- The side wall of a transport box is a 3 mm sheet pan, open at its rear end. This part closes that end and carries the tailgate's forks.
- Datum: the wall's outer face and the upper face of the pan's bottom rim.
- Room: 36 mm from the wall to the rims' returned edges; 262.5 mm up to the top rim, measured at the rear edge. Inside bend radius 3 mm.
- Forks: four 6 mm plates, 24 wide, centred 23 mm from the wall. Their undersides are at 14, 38, 219 and 243 mm.
- Load: about 1 kN rearward through the forks, if the box is tipped with its gate shut.
- Rain gets into the pan and must get out.
- 2,000 a year, for left and right walls.

A flat strip turns the pan's open end into a closed frame and gives the forks a face to be welded on. It is 3 mm S235, the same thickness as the wall, so the two weld evenly. Laser cutting is all it needs.

It measures 35 × 261.5 mm, 1 mm under its room each way, so it drops in without filing. Three corners are cut by 3 mm to clear the pan's bends. The fourth, at the bottom and away from the wall, is cut by 8 mm and lets water run out of the rim.

The 24 mm forks fit on its width with 11 mm free on the wall side. Having no bends, it can be turned round, so one pattern serves both walls.

The part in CadQuery (millimetres):

```python
"""Rear strip."""

from math import cos, radians, tan
import cadquery as cq

T = 3
FIT = 1  # a piece that is welded in between two faces is so much shorter than its room
DEPTH, WALL_H = 680, 450
RIM = 42
SIDE_L = DEPTH - T
SIDE_SLOPE = 15
STRIP_W = RIM - 2 * T - FIT
DRAIN = 8  # the cut corner that lets water out of the lower rim
y = SIDE_L - T

height = WALL_H - T - T / cos(radians(SIDE_SLOPE)) - (y + T) * tan(radians(SIDE_SLOPE)) - FIT
strip = (
    cq.Workplane("XZ")
    .rect(STRIP_W, height, centered=False)
    .extrude(T / 2, both=True)
    .edges("|Y and (<X or >Z)")
    .chamfer(T)
    .edges("|Y and >X and <Z")
    .chamfer(DRAIN)
)

result = strip
```
